Please design the robot's forearm. Datum: the wrist's tilt axis (J5), x backwards along the roll axis, z up.

At x = 528 it bolts to the J4 reducer: spigot 100 mm, 12 M4 on 112. At the front it forks round a wrist 116.5 mm wide. On the +y side the J5 reducer seats at y = 66: body 64 mm, flange 79 mm, eight M3 on 71. On the other side a 45 × 58 × 7 bearing sits from y = −64 to −71.

Two motors, 40 mm square and 105 mm long, lie across the arm 43 mm above the roll axis. One seats at x = 338, y = 66, the other at x = 279, y = −66. Each drives a pulley on the J5 axis by a belt outside its seat. A 22 mm torch cable runs from the root's centre to the fork. Beside it come the motors' four 5 mm leads, with plugs 18 × 11 mm, through a 45 mm sleeve that sits 24 mm deep in the root. At J4 and at J5, a 6 mm key across the joint sets its zero.

The payload is 6 kg, 250 mm ahead of J5, plus up to 4 kg of wrist; allow three times their weight for hard stops. 400 a year, in spatter and dust.

The arm is a light, hollow shape with several rooms, so I sand cast it in A356 round cores and mill the seats from four sides.

The two motors share a room under a 6.5 mm roof. A 7 mm floor, 5 mm at the channel's front bend, separates them from the cable channel, which is open underneath so that the torch cable can be reached from below. The root's 37 mm core ends at x = 485, just behind the motor room. If it ran on under the room to x = 465, it would thin the floor there to 2.5 mm, too thin to cast soundly. The channel's roof, 14 mm above the roll axis, still clears the torch cable by 3 mm. The belts run at y = ±76 to ±85, just outside shallow bays on both flanks and within the covers, which sit with their gaskets on rims about 10 mm wide at y = ±76.

The fork is 120 mm wide inside, which leaves the wrist 1.5 to 2 mm on each side. These faces stay as cast, and a sand core can lie more than 1 mm off, which could close the gap. So I have the casting lined up for milling by the floors of the bays, which leave only 1 mm to take off at the motor and reducer seats, and whatever of the fork then stands inside y = ±59.5 ground off. The wrist so keeps at least 1 mm on each side.

At the root, payload, wrist and the arm's own 12 kg or so with its motors give about 3 × 9.81 × (6 × 0.78 + 4 × 0.58 + 12 × 0.25) = 294 N m. The hardest-loaded M4 sees 4 × 294/(12 × 0.112) = 875 N, well under its preload of some 3 kN.

The motor openings are 52 mm long for 40 mm motors, so each motor can slide to tension its belt.

The model, in build123d:

```python
"""Forearm. The origin lies on the roll axis, 825 mm behind the J5 axis."""

import functools
import math
from typing import NamedTuple
from build123d import *

PITCH = {3: 0.5, 4: 0.7, 5: 0.8, 6: 1, 8: 1.25, 10: 1.5, 12: 1.75, 14: 1.5}  # ISO 261 coarse threads, but M14 is a fine one
TAP_DRILL = {3: 2.5, 4: 3.3, 5: 4.2, 6: 5, 8: 6.8, 10: 8.5, 12: 10.2, 14: 12.5}
STOCK = 3  # machining stock on castings
DRAFT, LEAST_DRAFT = 1.5, 1.1
LEAD_IN = 0.6  # chamfer at the mouth of a seat
RIM_ONLY = 250  # above this opening, a round face is cut as a ring
PRESS = 0.03  # for press fits; half of it is taken off the trunnion bearing's seat
SMALL_ZERO_KEY = 6


class Holes(NamedTuple):
    """A pattern drilled from one side. Spots are (y, z), (x, z) or (x, y) on a face square to X, Y or Z."""
    way: str
    level: float
    spots: list
    d: float
    depth: float
    kind: str = "through"  # through, flat, tap, tap through, ream, ream through
    sink: tuple = ()  # counterbore: diameter, depth
    over: float = 0  # metal that may stand above the level


class Bore(NamedTuple):
    """A round seat from its mouth at level; cored is the diameter that is already open."""
    way: str
    level: float
    d: float
    depth: float
    at: tuple = (0, 0)
    cored: float = 0
    fit: bool = False


class Flat(NamedTuple):
    """A face cut down to level inside an outline. Band: only a rim so wide has metal. Free: nothing stands round it."""
    way: str
    level: float
    outline: list
    stock: float = STOCK
    band: float = 0
    free: bool = False


class Reducer(NamedTuple):
    """A reducer along Z. Its flange seats on z = 0 and stands above it; the output looks up."""
    body: float
    below: float
    above: float
    flange: tuple  # diameter, thickness
    bolts: tuple  # through the flange: circle, number, thread
    output: tuple  # diameter, level of its face
    threads: tuple  # in the output: circle, number, thread, depth
    bore: float
    ratio: float


def ring(circle, count, start=0, at=(0, 0)):
    """Spots evenly spaced on a bolt circle."""
    return [polar(circle / 2, start + 360 * k / count, at) for k in range(count)]


def polar(r, angle, at=(0, 0)):
    return at[0] + r * math.cos(math.radians(angle)), at[1] + r * math.sin(math.radians(angle))


def grid(us, vs):
    return [(u, v) for v in vs for u in us]


def corners(*points):
    """An outline from its corners (u, v, radius), anticlockwise. An outline is a chain of circles (u, v, r), r negative where it is hollow."""
    chain = []
    for before, (u, v, r), after in zip(points[-1:] + points[:-1], points, points[1:] + points[:1]):
        come, go = math.atan2(v - before[1], u - before[0]), math.atan2(after[1] - v, after[0] - u)
        turn = (go - come + math.pi) % math.tau - math.pi
        r = math.copysign(r, turn)
        chain.append((*polar(r / math.cos(turn / 2), math.degrees(come + turn / 2) + 90, (u, v)), r))
    return chain


def oblong(u0, u1, v0, v1, r):
    return corners((u0, v0, r), (u1, v0, r), (u1, v1, r), (u0, v1, r))


def slot(a, b, width):
    return [(*a, width / 2), (*b, width / 2)]


def blend(a, b, r):
    """The circle of radius r that carries an outline smoothly from circle a to circle b."""
    ra, rb, span = abs(r - a[2]), abs(r - b[2]), math.dist(a[:2], b[:2])
    swing = math.degrees(math.acos((ra * ra + span * span - rb * rb) / (2 * ra * span)))
    return (*polar(ra, math.degrees(math.atan2(b[1] - a[1], b[0] - a[0])) + math.copysign(swing, r), a), r)


def inset(outline, by):
    return [(u, v, r - by) for u, v, r in outline]


def arcs(outline):
    """Each circle of an outline with the points where the outline comes onto it and leaves it."""
    normals = []
    for a, b in zip(outline, outline[1:] + outline[:1]):
        lean = max(-1, min(1, (a[2] - b[2]) / math.dist(a[:2], b[:2])))
        lean = round(lean) if abs(lean) > 1 - 1e-10 else lean
        normals.append(math.degrees(math.atan2(b[1] - a[1], b[0] - a[0]) - math.acos(lean)))
    spans = []
    for circle, come, go in zip(outline, normals[-1:] + normals[:-1], normals):
        sweep = (go - come) % 360 if circle[2] > 0 else -((come - go) % 360)
        spans.append((circle, *(polar(circle[2], come + sweep * share, circle) for share in (0, 0.5, 1))))
    return spans


def belt_span(teeth, first, second):
    """The distance between two pulleys under an endless belt."""
    r1, r2, span = first * BELT_PITCH / math.tau, second * BELT_PITCH / math.tau, teeth
    for _ in range(20):
        lean = math.asin((r1 - r2) / span)
        span = (teeth * BELT_PITCH - r1 * (math.pi + 2 * lean) - r2 * (math.pi - 2 * lean)) / (2 * math.cos(lean))
    return span


J5_X = -825  # wrist centre, on the J5 axis
WRIST_CENTRE = (J5_X, 0)
J4_REDUCER = Reducer(100, 3, 30, (124, 14), (112, 12, 4), (100, 57), (88, 12, 5, 13), 47, 50)  # large bore
J5_REDUCER = Reducer(64, 24, 6, (79, 6), (71, 8, 3), (54, -28), (44, 16, 4, 7), 12, 80)  # flat size 17; output below
LEAD_BUSH = (13, 25, 29, 2, 9)  # slit rubber bush in a lead hole, fitted when the plugs have passed: bore, shank, rim, rim's thickness, length
BARREL_D = 144
J4_SEAT_X = -240  # the J4 reducer's far face, on the elbow
BELT_PITCH = 3
J4_ZERO_Y, J4_ZERO_X = 3 - BARREL_D / 2, (-306, -281)  # the keyway across the joint: its floor and its ends
ROOT_X = J4_SEAT_X - J4_REDUCER.output[1]
_tip, _heel, _crown = (J5_X, 0, 48), (-346, -24, 25), (-343, 53, 22)
SIDE_COVER = [_tip, blend(_tip, _heel, -1150), _heel, blend(_heel, _crown, 260), _crown, blend(_crown, _tip, 2300)]
SIDE_Y = 76
BAY_Y = 67  # as cast; the casting is lined up for milling by these floors
SEAT_Y = 66
FORK_Y = 60  # as cast; what stands inside 59.5 is ground off
FOREARM_ROOF = 6.5
SIDE_RIM = 8.8
TOP_BOSSES = [(-609, 92, 9), (-703, 75, 6)]  # x, top and radius; left blank for a user's equipment
BOSS_RIB = (16, 58)  # under the roof, from the nose to the large boss, which it feeds as the casting freezes: width and lower edge
SIDE_SCREWS_X = ((-795, -690, -575, -458), (-785, -697, -580, -462))  # along the top and the bottom
J5_BELT, J6_BELT = (251, 24, 24), (233, 72, 16)  # teeth of the belt, the driven pulley and the motor's
WRIST_MOTOR_Z = 43
J5_MOTOR, J6_MOTOR = [(J5_X + math.sqrt(belt_span(*belt) ** 2 - WRIST_MOTOR_Z ** 2), WRIST_MOTOR_Z) for belt in (J5_BELT, J6_BELT)]
MOTOR_PLATE_SLOTS = grid((-33, 33), (-12, 12))
HAND_WINDOWS = [oblong(-430, -362, 26, 62, 10), oblong(-648, -602, 28, 60, 10)]  # under the covers, at the sockets of the J5 and the J6 motor
J5_ZERO_R, J5_ZERO_BLOCK = (55, 61), (20, 12)  # from the wrist centre to the key and to the block's end; the block's width and thickness
TRUNNION_BEARING, TRUNNION_BEARING_Y, TRUNNION_CORE = (45, 58, 7), -64, 46
FOREARM_LEAD_HOLE, FOREARM_LEAD_Z = (-395, 10), 13.5  # a plug passes it beside the three other leads
SLEEVE, SLEEVE_SEAT = (45, 2, 256), 24  # wear sleeve in J4: outside, wall, length


def rim_spots(by):
    """The places of a forearm cover's screws, so far inside its edge: three at its ends, the others on its long arcs."""
    ends = [polar(circle[2] - by, angle, circle) for circle, angle in ((_tip, 180), (_heel, -75), (_crown, 70))]
    return ends + [polar(abs(r - by), math.degrees(math.acos((x - u) / abs(r))), (u, v)) for (u, v, r), row in zip(SIDE_COVER[5::-4], SIDE_SCREWS_X) for x in row]


SIDE_SCREWS = rim_spots(4)


def forearm_side(way, motor):
    sign = int(way[0] + "1")
    return {
        "cover face": Flat(way, sign * SIDE_Y, inset(SIDE_COVER, -4), band=17),
        "motor seat": Flat(way, sign * SEAT_Y, oblong(motor[0] - 47, motor[0] + 47, motor[1] - 23, motor[1] + 23, 7), stock=SIDE_Y - SEAT_Y),
        "cover screws": Holes(way, sign * SIDE_Y, SIDE_SCREWS, 3, 8, "tap"),
        "motor plate screws": Holes(way, sign * SEAT_Y, [(motor[0] + u, motor[1] + v) for u, v in MOTOR_PLATE_SLOTS], 4, 9, "tap through"),
    }


FOREARM_FAR = forearm_side("+Y", J5_MOTOR) | {
    "reducer flange seat": Bore("+Y", SIDE_Y, 80.5, SIDE_Y - SEAT_Y, WRIST_CENTRE),
    "reducer bore": Bore("+Y", SEAT_Y, J5_REDUCER.body, 8, WRIST_CENTRE, fit=True),
    "reducer screws": Holes("+Y", SEAT_Y, ring(*J5_REDUCER.bolts[:2], 22.5, WRIST_CENTRE), 3, 7, "tap through"),
    "J5 zero slot": Flat("+Y", FORK_Y - 0.5, slot((J5_X - J5_ZERO_R[1] - 3, 0), (J5_X - J5_ZERO_R[0], 0), SMALL_ZERO_KEY), stock=J5_ZERO_BLOCK[1] + 0.5),
}
FOREARM_NEAR = forearm_side("-Y", J6_MOTOR) | {
    "bearing boss": Bore("-Y", -74, 70, 3, WRIST_CENTRE, cored=TRUNNION_CORE),
    "trunnion bearing": Bore("-Y", -71, TRUNNION_BEARING[1] - PRESS / 2, TRUNNION_BEARING[2], WRIST_CENTRE, cored=TRUNNION_CORE, fit=True),
    "trunnion way": Bore("-Y", TRUNNION_BEARING_Y, 52, 6, WRIST_CENTRE, cored=TRUNNION_CORE),
    "J4 zero slot": Flat("-Y", J4_ZERO_Y, slot((J4_ZERO_X[0], 0), (ROOT_X + 4, 0), SMALL_ZERO_KEY)),
}
FOREARM_BEHIND = {
    "root face": Bore("+X", ROOT_X + 6, BARREL_D + 6, 6, cored=36),
    "reducer pilot": Bore("+X", ROOT_X, J4_REDUCER.body, 4, cored=36, fit=True),
    "sleeve seat": Bore("+X", ROOT_X - 4, SLEEVE[0] - 0.1, SLEEVE_SEAT - 4, cored=36, fit=True),
    "cable way": Bore("+X", ROOT_X - SLEEVE_SEAT, SLEEVE[0] - 2 * SLEEVE[1], 14, cored=36),
    "reducer screws": Holes("+X", ROOT_X, ring(*J4_REDUCER.bolts[:2]), 4, 12.5, "tap"),
}
FOREARM_BELOW = {"lead hole": Holes("-Z", FOREARM_LEAD_Z, [FOREARM_LEAD_HOLE], LEAD_BUSH[1], 10, sink=LEAD_BUSH[2:4], over=1)}
AXES = {"X": Vector(1, 0, 0), "Y": Vector(0, 1, 0), "Z": Vector(0, 0, 1)}
ADD, CUT, KEEP = Mode.ADD, Mode.SUBTRACT, Mode.INTERSECT


def towards(way):
    return AXES[way[1]] * int(way[0] + "1")


def point(axis, level, spot=(0, 0)):
    u, v = spot[:2]
    return {"X": Vector(level, u, v), "Y": Vector(u, level, v), "Z": Vector(u, v, level)}[axis]


def seat(way, level, spot=(0, 0), turn=0):
    """The place of a piece whose own Z points that way."""
    return Plane(point(way[1], level, spot), AXES["Y" if way[1] == "X" else "X"], towards(way)).location * Rot(0, 0, turn)


def sketch(axis, level, outline):
    """The face inside an outline of arcs and tangents."""
    if len(outline) == 1:
        return Face(Wire.make_circle(outline[0][2], Plane(point(axis, level, outline[0]), z_dir=AXES[axis])))
    spans, edges = arcs(outline), []
    for (_, *on), (_, onward, _, _) in zip(spans, spans[1:] + spans[:1]):
        if math.dist(on[0], on[2]) > 1e-5:
            edges.append(Edge.make_three_point_arc(*(point(axis, level, p) for p in on)))
        if math.dist(on[2], onward) > 1e-5:
            edges.append(Edge.make_line(point(axis, level, on[2]), point(axis, level, onward)))
    return Face(Wire(edges))


def slab(axis, outline, start, end, mode=ADD):
    extrude(sketch(axis, start, outline), abs(end - start), AXES[axis] * math.copysign(1, end - start), mode=mode)


def drafted(axis, outline, parting, *ends, draft=DRAFT, edge=0):
    """A body that narrows from its outline at the parting toward each end, where its edge is rounded."""
    with BuildPart() as body:
        for end in ends:
            face, way = sketch(axis, parting, outline), AXES[axis] * math.copysign(1, end - parting)
            extrude(face if face.normal_at().dot(way) > 0 else -face, abs(end - parting), taper=draft)
        if edge:
            fillet([e for e in body.edges() if any(all(abs((e @ t).dot(AXES[axis]) - end) < 1e-3 for t in (0, 0.5, 1)) for end in ends)], edge)
    return body.part


def spun(axis, profile, at=(0, 0), mode=ADD):
    """Revolves a closed profile of (diameter, level) or (diameter, level, radius of that corner) about an axis through at."""
    spots = [point(axis, p[1], (at[0], at[1] + p[0] / 2) if axis == "X" else (at[0] + p[0] / 2, at[1])) for p in profile]
    face = Face(Wire.make_polygon(spots))
    for spot, p in zip(spots, profile):
        if len(p) > 2:
            face = face.fillet_2d(p[2], [face.vertices().sort_by_distance(spot)[0]])
    revolve(face, Axis(point(axis, 0, at), AXES[axis]), mode=mode)


def hole_profile(holes):
    """Half the section of one hole, as (diameter, depth)."""
    top, d = -holes.over - 0.01, holes.d
    mouth = [(holes.sink[0], top), (holes.sink[0], holes.sink[1]), (d, holes.sink[1])] if holes.sink else [(d, top)]
    end = holes.depth + 0.01 * ("through" in holes.kind)
    if holes.kind == "tap":
        return [(0, top), *mouth, (d, end), (TAP_DRILL[d], end), (TAP_DRILL[d], end + 2 * PITCH[d]), (0, end + 2 * PITCH[d] + 0.18 * TAP_DRILL[d])]
    return [(0, top), *mouth, (d, end), (0, end)]


def machine(*sides):
    """Cuts the faces, seats and holes of each side."""
    for feature in [feature for side in sides for feature in side.values()]:
        axis, out = feature.way[1], int(feature.way[0] + "1")
        if isinstance(feature, Flat):
            slab(axis, feature.outline, feature.level, feature.level + out * (feature.stock + 0.5), CUT)
        elif isinstance(feature, Bore):
            top, floor, d = feature.level + out * 0.01, feature.level - out * feature.depth, feature.d
            mouth = [(d + 2 * LEAD_IN + 0.02, top), (d, feature.level - out * LEAD_IN)] if feature.fit else [(d, top)]
            hollow = feature.cored if feature.cored > RIM_ONLY else 0
            spun(axis, [(hollow, top), *mouth, (d, floor), (hollow, floor)], feature.at, CUT)
        else:
            drill = Solid.revolve(Face(Wire.make_polygon([(d / 2, 0, -depth) for d, depth in hole_profile(feature)])), 360, Axis.Z)
            with Locations(*[seat(feature.way, feature.level, spot) for spot in feature.spots]):
                add(drill, mode=CUT)


@functools.cache
def forearm_body():
    with BuildPart() as body:
        add(drafted("Y", inset(SIDE_COVER, -3), 0, -SIDE_Y - STOCK, SIDE_Y + STOCK, draft=1.1))
        spun("X", [(0, ROOT_X + 5.5), (BARREL_D, ROOT_X + 2), (BARREL_D, ROOT_X - 90, 420), (60, -560), (0, -560)])
        for x, z, r in TOP_BOSSES:
            add(drafted("Z", [(x, 0, r + 2)], z - 26, z, draft=4, edge=2))
        for side in (-1, 1):
            add(drafted("Y", inset(SIDE_COVER, SIDE_RIM), side * (SIDE_Y + STOCK + 1), side * BAY_Y, draft=2), mode=CUT)
        add(drafted("Y", [(*WRIST_CENTRE, 33)], -BAY_Y + 1, -74, draft=3))
        add(drafted("Y", oblong(J5_X - J5_ZERO_R[1], J5_X - 44, -J5_ZERO_BLOCK[0] / 2, J5_ZERO_BLOCK[0] / 2, 3), FORK_Y - 2, FORK_Y + J5_ZERO_BLOCK[1], edge=1.2))
    return body.part


@functools.cache
def forearm_rooms():
    with BuildPart() as channel:
        add(drafted("Y", corners((-905, -105, 6), (-310, -105, 6), (-310, 14, 6), (-640, 14, 90), (-722, 60, 20), (-730, 105, 6), (-905, 105, 6)), 0, -70, 70))
        slab("Z", [(-950, -FORK_Y + 5, 5), (-520, 240, FORK_Y + 240), (-357, 0, 32), (-520, -240, FORK_Y + 240), (-950, FORK_Y - 5, 5)], -120, 120, KEEP)
    with BuildPart() as motor_room:
        slab("Y", corners((-636, 21, 14), (-345, 21, 6), (-345, 90, 6), (-668, 90, 5), (-668, 40, 5)), -FORK_Y + 1, FORK_Y - 1)
        add(drafted("Y", inset(SIDE_COVER, FOREARM_ROOF - 3), 0, -FORK_Y, FORK_Y, draft=LEAST_DRAFT), mode=KEEP)
        x = TOP_BOSSES[0][0]
        add(drafted("Y", corners((-680, BOSS_RIB[1] - 8, 3), (x + 8, BOSS_RIB[1], 6), (x + 30, 80, 3), (-680, 80, 3)), 0, -BOSS_RIB[0] / 2, BOSS_RIB[0] / 2, draft=3, edge=2), mode=CUT)
    with BuildPart() as rooms:
        add(channel.part)
        spun("X", [(0, -340), (37, -340), (37, ROOT_X + 4), (34, ROOT_X + 32), (0, ROOT_X + 33)])  # ends behind the motor room, whose floor it would thin
        add(motor_room.part)
        add(drafted("Y", [(*WRIST_CENTRE, TRUNNION_CORE / 2 + 1)], -50, -100))
        for side, (x, z) in ((1, J5_MOTOR), (-1, J6_MOTOR)):
            add(drafted("Y", oblong(x - 26, x + 26, z - 21.9, z + 21.9, 4), side * 50, side * 100, draft=0.7))
            for window in HAND_WINDOWS:
                add(drafted("Y", window, side * 50, side * 100))
    return rooms.part


with BuildPart() as forearm:
    add(forearm_body())
    add(forearm_rooms(), mode=CUT)
    machine(FOREARM_FAR, FOREARM_NEAR, FOREARM_BEHIND, FOREARM_BELOW)

result = forearm.part
```
